Part of a bakery robot's vacuum line runs along a moving rod behind the arm. This piece is its straight stretch.
- Two U-bolts for 60 mm outside diameter, 148 mm apart, hold it on a bracket.
- At each end a stainless elbow is welded on. Its socket is 60.2 mm wide and takes 22 mm of this piece, which ends at the socket's floor. Measured from midway between the U-bolts, the floors lie 520 mm below and 350 mm above.
- Flow 175 m³/h at up to 20 kPa below the outside air, with crumbs and flour in it. The loss here should stay under 0.2 kPa.
- The hose on the lower elbow tugs with about 50 N, at a point 100 mm below that socket's floor and 70 mm to the side.
- Damp cleaning, no paint inside; 300 a year.

The elbows are stainless and welded on, so I take 304 as well: it welds to them, and it needs no paint where crumbs pass.

Outside diameter and length follow from sockets and U-bolts: 60 mm, and 520 + 350 = 870. The wall is mine to choose. With 1.5 mm the bore is 57, the air moves at about 19 m/s, and the loss is below 0.1 kPa.

The lower end overhangs its U-bolt by 446 mm. The hose pulls 100 mm further down and 70 mm to the side, so its lever is up to 551 mm. Its 50 N make 28 N m there, and about 7 MPa in the tube, so a thicker wall would only add weight to a moving rod.

It is stock tube, sawn square at both ends and left without holes, because the U-bolts grip it anywhere along its length. After welding it is pickled, which takes off the heat tint that would otherwise rust.

The part in build123d (millimetres):

```python
"""Rod tube. z runs up from its lower end, 520 mm below the middle between the U-bolts."""

from build123d import *

UP = (0, 0, 1)


def disc(d, u=0, v=0):
    return Face(Wire.make_circle(d / 2, Plane((u, v, 0))))


def prism(sketch, z0, z1, at=Location(), edge=0, crown=0, taper=0, mode=Mode.ADD):
    """Extrudes a sketch along the z of a place; edge rounds both ends, crown the upper one."""
    with BuildPart() as feature:
        extrude(Pos(0, 0, z0) * sketch, z1 - z0, dir=UP, taper=taper)
        ends = feature.faces().filter_by(Plane.XY).sort_by(Axis.Z)
        if edge or crown:
            fillet(ends[-1].edges() + (ends[0].edges() if edge else []), edge or crown)
    add(at * feature.part, mode=mode)


TUBE_D = 60
TUBE_WALL = 1.5
ROD_TUBE = 870
length = ROD_TUBE

with BuildPart() as pipe:
    prism(disc(TUBE_D) - disc(TUBE_D - 2 * TUBE_WALL), 0, length)

result = pipe.part
```
